Design the shaft that makes a plate compactor vibrate. It turns at 4,200 rpm and needs an unbalance of 0.06 to 0.07 kg m, which loads it with about 13 kN. Measure from the middle between its bearings. These are ball bearings, 40 mm bore and 23 wide, with their inner faces 95.5 mm to either side. Their outer rings are pressed into a one-piece housing, so the shaft must go in through a 90 mm bearing seat; the chamber inside is 102 mm across. At the drive end a 35 mm lip seal runs from 123 to 130 mm. Beyond it sits a pulley from 141 to 176 mm, with a 25 mm bore and an 8 x 7 x 25 key, held by an M8 bolt and a washer. Oil splashes inside. Yearly need: 2,000.

The weight and the shaft are one C45 forging, so no joint has to hold 13 kN. The weight is a half round of 44 mm radius, which passes the 90 mm seat, on a 50 mm core. Over 186 mm of length, 2/3 x (44³ − 25³) x 186 x 7.85e-6 gives 68 kg mm; the 6 degree forging draft and trimmed flanks bring it to about 65, or 0.065 kg m.

The load turns with the shaft and so stands still on the inner rings. They can therefore slide on 39.98 mm journals, which makes assembly easy. The shoulders are 190 mm apart between rings 191 apart, leaving 1 mm of end float for heat.

After turning, the shaft is hardened and ground. A taper leads the seal onto its 35 mm seat. The 25 mm stub ends 1 mm inside the pulley, so that the washer clamps the pulley and not the shaft.

The model, in OpenSCAD:

```openscad
// Eccentric shaft.

$fn = 96;
eps = 0.01;

ENGINE_Y = -120;
PULLEY_W = 35;
PULLEY_FROM = 21;  // from the engine's flange, which lies 120 from the middle between the bearings
BEARING_D = 40;
BEARING_W = 23;
SHOULDER_AT = 95;
END_FLOAT = 1;
JOURNAL = (BEARING_D - 0.02) / 2;
BEARING_END = SHOULDER_AT + BEARING_W + END_FLOAT;
WEIGHT_R = 44;
WEIGHT_W = 84;
WEIGHT_END = 93;
FORGE_DRAFT = 6;
CORE_D = 50;
SEAL_D = 35;
STUB_D = 25;
KEY_W = 8;
KEY_L = 25;
KEY_DEPTH = 4;
END_THREAD = 20;
PULLEY_AT = PULLEY_FROM - ENGINE_Y;
SHAFT_END = PULLEY_AT + PULLEY_W - 1;
KEY_AT = PULLEY_AT + PULLEY_W / 2;

// A round body about z from its half section [radius, z].
module revolved(profile) {
    rotate_extrude() polygon(profile);
}

// An M8 thread down from z = 0, with the drilled hole that runs on under it.
module blind_thread(depth) {
    revolved([[0, eps], [0, -depth - 6], [3.4, -depth - 4], [3.4, -depth], [4, -depth], [4, eps]]);
}

// The room between two ends of a forging that fall away from the parting, y = 0.
module drafted_ends(low, high) {
    fall = CORE_D * tan(FORGE_DRAFT);
    rotate([90, 0, 90])
        linear_extrude(2 * CORE_D, center = true)
            polygon([
                [0, high], [-CORE_D, high - fall], [-CORE_D, low + fall],
                [0, low], [CORE_D, low + fall], [CORE_D, high - fall]
            ]);
}

module eccentric_weight() {
    flank = WEIGHT_W / 2 - CORE_D * tan(FORGE_DRAFT);  // its flanks pass through a bearing's seat with room to spare
    intersection() {
        linear_extrude(2 * (WEIGHT_END + eps), center = true)
            offset(r = -4) offset(delta = 4) {
                intersection() {
                    circle(WEIGHT_R);
                    polygon([[-WEIGHT_W / 2, 0], [-flank, -CORE_D], [flank, -CORE_D], [WEIGHT_W / 2, 0]]);
                }
                circle(d = CORE_D);
            }
        drafted_ends(-WEIGHT_END, WEIGHT_END);
    }
}

SHAFT_DRIVE = [
    [STUB_D / 2 - 1, SHAFT_END],
    [STUB_D / 2 - 0.01, SHAFT_END - 1],
    [STUB_D / 2 - 0.01, PULLEY_AT],
    [SEAL_D / 2 - 1.5, PULLEY_AT],
    [SEAL_D / 2, PULLEY_AT - 4],
    [SEAL_D / 2, BEARING_END],
    [JOURNAL - 1, BEARING_END],
    [JOURNAL, BEARING_END - 1],
    [JOURNAL, SHOULDER_AT],
    [CORE_D / 2, SHOULDER_AT]
];
SHAFT_TAIL = [for (i = [1:4]) let (p = SHAFT_DRIVE[len(SHAFT_DRIVE) - i]) [p[0], -p[1]]];

module keyway() {
    translate([0, STUB_D / 2 - KEY_DEPTH, KEY_AT])
        rotate([-90, 0, 0])
            linear_extrude(KEY_DEPTH)
                hull()
                    for (side = [-1, 1])
                        translate([0, side * (KEY_L - KEY_W) / 2])
                            circle(d = KEY_W);
}

difference() {
    union() {
        revolved(concat([[0, SHAFT_END]], SHAFT_DRIVE, SHAFT_TAIL, [[0, -BEARING_END]]));
        eccentric_weight();  // 0.065 kg m: 12.6 kN at 4200 rpm
    }
    keyway();
    translate([0, 0, SHAFT_END]) blind_thread(END_THREAD);
}
```
